- Hangs four dosing pumps in a row under the deck of a crop-spraying drone.
- Datum: the deck's underside, z = 0; the middle of the row, x = 0; the pumps' axes, y = 0.
- Deck threads: M4 at (±116, -24) and (±116, 18).
- Hose grommets in the deck: at (±93, 34), with rubber lips 30 mm across that stand 2 mm below it.
- Pump axes: x = ±34 and ±80. Each pump's flat lid faces up at z = -71.5. From it rises a motor 35.8 mm across and 58 mm high.
- Each pump takes two 2.9 mm screws from above, at (±17.3, -19) from its axis. A third screw, at (0, 22.5), holds only the lid; its head, 5.5 mm across, stands on the lid and must stay free.
- Each pump weighs about 0.3 kg. Landings triple that load.
- Rain, spray mist, hosing.
- Needed: 3,000 a year.

The motors stand 58 mm above the lids, so the pumps can't hang from the deck directly. A top-hat section solves this: a floor on the lids, two upright sides and two flanges under the deck. The motors rise through 36.8 mm holes in the floor, into the space that the sides create.

One piece of 2 mm 5052-H32 does it, cut by laser and bent four times at 2 mm inside radius, which this alloy takes without cracking. It needs no tool of its own at 3,000 a year.

The bracket measures 65 mm from front to rear. A 9 mm hole frees each lid screw's head and runs into the motor's hole, so only 20.6 mm of floor remains at that section. With four pumps at three times their weight, 35 N, the bending there is about 0.86 N m even if the floor merely rests on its sides. That gives 62 MPa, a third of the sheet's yield.

Left whole, the rear corner of each upper bend would bite about 1 mm into a hose grommet's rubber lip. The blank therefore has a notch there, 5 mm deep from the rear edge and right across the bend, which clears the lip by more than 1 mm. The other 60 mm of each bend remain.

The model, in CadQuery:

```python
"""Pump bracket, in the drone's coordinates: the nose points to -y, and the brief's datum lies at (0, -80, 247)."""

import cadquery as cq


def both(*points):
    """The points and their mirror images in the first coordinate."""
    return [(s * p[0], *p[1:]) for p in points for s in ((1, -1) if p[0] else (1,))]


ARM_Z = 275
SHEET = 2
CLEAR = {2.9: 3.3, 3: 3.4, 4: 4.5, 4.2: 4.6, 5: 5.5, 6: 6.6}  # clearance hole of each screw
FRAME_GAP = 52
FLOOR = ARM_Z - FRAME_GAP / 2
DECK_BOTTOM = FLOOR - SHEET
FRAME_HALF = 125
BEAM_SCREW_X = 116
FRONT_BEAM_SCREWS = (-197, -104)
BEND_R = 2
PUMP_X, PUMP_Y, PUMP_Z = (80, -80, -34, 34), -80, 122
LID_TOP = 53.5
PUMP_SCREWS = [(0, 22.5), *both((17.3, -19))]
CAN_D = 35.8
BRACKET_Y, BRACKET_HALF, BRACKET_BOLTS = (-116, -51), 107, both((BEAM_SCREW_X, -62))
BRACKET_NOTCH = 5  # from the rear edge, across each upper bend
MIDDLE = [(0, 0)]


def bracket_section():
    """The outline (x, z) of the bracket's sheet, with sharp bends."""
    low, high, inside = PUMP_Z + LID_TOP, DECK_BOTTOM, BRACKET_HALF - SHEET
    upper = [(-FRAME_HALF, high), (-inside, high), (-inside, low + SHEET)]
    lower = [(-BRACKET_HALF, low), (-BRACKET_HALF, high - SHEET), (-FRAME_HALF, high - SHEET)]
    return (
        upper
        + [(-x, z) for x, z in reversed(upper)]
        + [(-x, z) for x, z in reversed(lower)]
        + lower
    )


def bracket_holes():
    """(points, diameter) in its floor; the screw behind each motor holds only the pump's lid."""
    return [
        ([(x + u, PUMP_Y + v) for x in PUMP_X for u, v in points], d)
        for points, d in ((MIDDLE, CAN_D + 1), (PUMP_SCREWS[1:], CLEAR[2.9]), ([(0, 21.5)], 9))
    ]


bracket = (
    cq.Workplane("XZ", origin=(0, BRACKET_Y[1], 0))
    .polyline(bracket_section())
    .close()
    .extrude(BRACKET_Y[1] - BRACKET_Y[0])
    # inside, then outside of the bends
    .edges("|Y exc (<X or >X or <Z or >Z)")
    .fillet(BEND_R)
    .edges("(|Y and (<Z or >Z)) exc (<X or >X)")
    .fillet(BEND_R + SHEET)
)

deck = cq.Workplane("XY", origin=(0, 0, DECK_BOTTOM))
bolts = BRACKET_BOLTS + both((BEAM_SCREW_X, FRONT_BEAM_SCREWS[1]))
for points, d in bracket_holes() + [(bolts, CLEAR[4])]:
    bracket = bracket.copyWorkplane(deck).pushPoints(points).circle(d / 2).cutThruAll()

# notches clear the lips of the hose grommets
notches = (
    cq.Workplane("XY", origin=(0, 0, DECK_BOTTOM - SHEET))
    .pushPoints(both((BRACKET_HALF, BRACKET_Y[1])))
    .box(BEND_R + SHEET + 2, 2 * BRACKET_NOTCH, BEND_R + SHEET + 2)
)

result = bracket.cut(notches)
```
